A limit switch at the far end of a linear axis has a 3 mm lead that must run along the rail to the other end without hanging loose. We want a cover for it that needs no tools, 200 a year, indoors.

The rail's side wall is upright and has a slot along it, centred 7.3 mm above the foot: a mouth 4.2 mm high through lips 1.5 mm deep, then a chamber 7.4 mm high and 4 mm deep. The lips' edges are rounded to 0.4 mm. The rail's flange is 3 mm thick, and the wall ends 14 mm above the foot, its top edge rounded to 1.5 mm, so that it is flat up to 12.5 mm. The heads of the fixing screws begin 3.5 mm out from the wall and must stay free. Switch brackets leave 251 mm of wall between them. The lead enters and leaves the slot at the cover's ends. The cover must not slide.

The lead fits in the rail's own slot, so the cover only has to close it and hold on. A constant section that snaps in suits extruded PP, which bends without cracking.

The hood is 10 mm high with 1 mm walls and stands 2.9 mm off the wall, 0.6 mm clear of the screw heads. Only the lowest 0.2 mm of its upper rim meets flat wall; above that the wall's rounding leaves a gap that grows to about 0.2 mm, which does no harm indoors. Two legs, 0.8 mm thick, pass the slot's mouth and hook behind its lips with small barbs. The barbs catch on the rounding of the lips' inner edges, not on a flat, which is enough for a strip that carries no load. The legs are set 0.1 mm wide on each side, so they press on the lips and keep the strip from sliding. Behind their tips 3.1 mm of chamber is left for the 3 mm lead.

The strip is 230 mm long, about 10 mm short of the bracket at each end. The legs are cut back some 15 mm there, so the lead can turn into the slot under the hood.

The part in build123d (millimetres):

```python
"""Cable duct."""

from build123d import *

WALL_Y = 25.5
SIDE_SLOT_Z = 7.3
SIDE_SLOT_GAP = 4.2
SIDE_SLOT_LIP = 24
DUCT_L, DUCT_W, DUCT_H, DUCT_WALL, DUCT_Z = 230, 2.9, 10, 1, 3.3  # it stays 0.6 mm clear of the foot screws' heads
DUCT_LEG, DUCT_GRIP, DUCT_BARB, DUCT_NOSE, DUCT_ENTRY, DUCT_NOTCH = 0.8, 0.1, 0.3, 0.9, 14, 5


def outline(corners):
    """A polygon from corners (u, v) or (u, v, radius)."""
    with BuildSketch() as sketch:
        with BuildLine():
            Polyline(*[c[:2] for c in corners], close=True)
        make_face()
        for radius in sorted({c[2] for c in corners if len(c) > 2}):
            spots = [Vector(c[:2]) for c in corners if c[2:] == (radius,)]
            fillet([v for v in sketch.vertices() if any((Vector(v) - s).length < 1e-4 for s in spots)], radius)
    return sketch.sketch


def duct_section():
    """u = 0 lies on the rail's side. Two barbed legs snap into the side slot and press on its lips; the lead lies behind them."""
    inner, top, lip, half = DUCT_W - DUCT_WALL, DUCT_Z + DUCT_H, SIDE_SLOT_LIP - WALL_Y, SIDE_SLOT_GAP / 2 + DUCT_GRIP
    hood = [(0, DUCT_Z), (DUCT_W, DUCT_Z, 1.2), (DUCT_W, top, 1.2), (0, top), (0, top - DUCT_WALL), (inner, top - DUCT_WALL, 0.4),
            (inner, DUCT_Z + DUCT_WALL, 0.4), (0, DUCT_Z + DUCT_WALL)]
    leg = [(inner, half), (lip, half), (lip, half + DUCT_BARB), (lip - DUCT_NOSE, half - DUCT_BARB), (lip - DUCT_NOSE, half - DUCT_LEG), (inner, half - DUCT_LEG)]
    with BuildSketch() as section:
        add(outline(hood))
        for side in (-1, 1):
            add(outline([(u, SIDE_SLOT_Z + side * v) for u, v in leg[::side]]))
    return section.sketch


with BuildPart() as duct:
    extrude(Plane.YZ * duct_section(), DUCT_L / 2, both=True)
    # The legs stop short of each end, where the lead turns into the slot
    with BuildSketch(Plane.XZ.offset(DUCT_WALL - DUCT_W)):
        with Locations((0, SIDE_SLOT_Z)), GridLocations(DUCT_L, 0, 2, 1):
            SlotCenterToCenter(2 * DUCT_ENTRY, DUCT_NOTCH)
    extrude(amount=2 * DUCT_W, mode=Mode.SUBTRACT)

result = duct.part
```
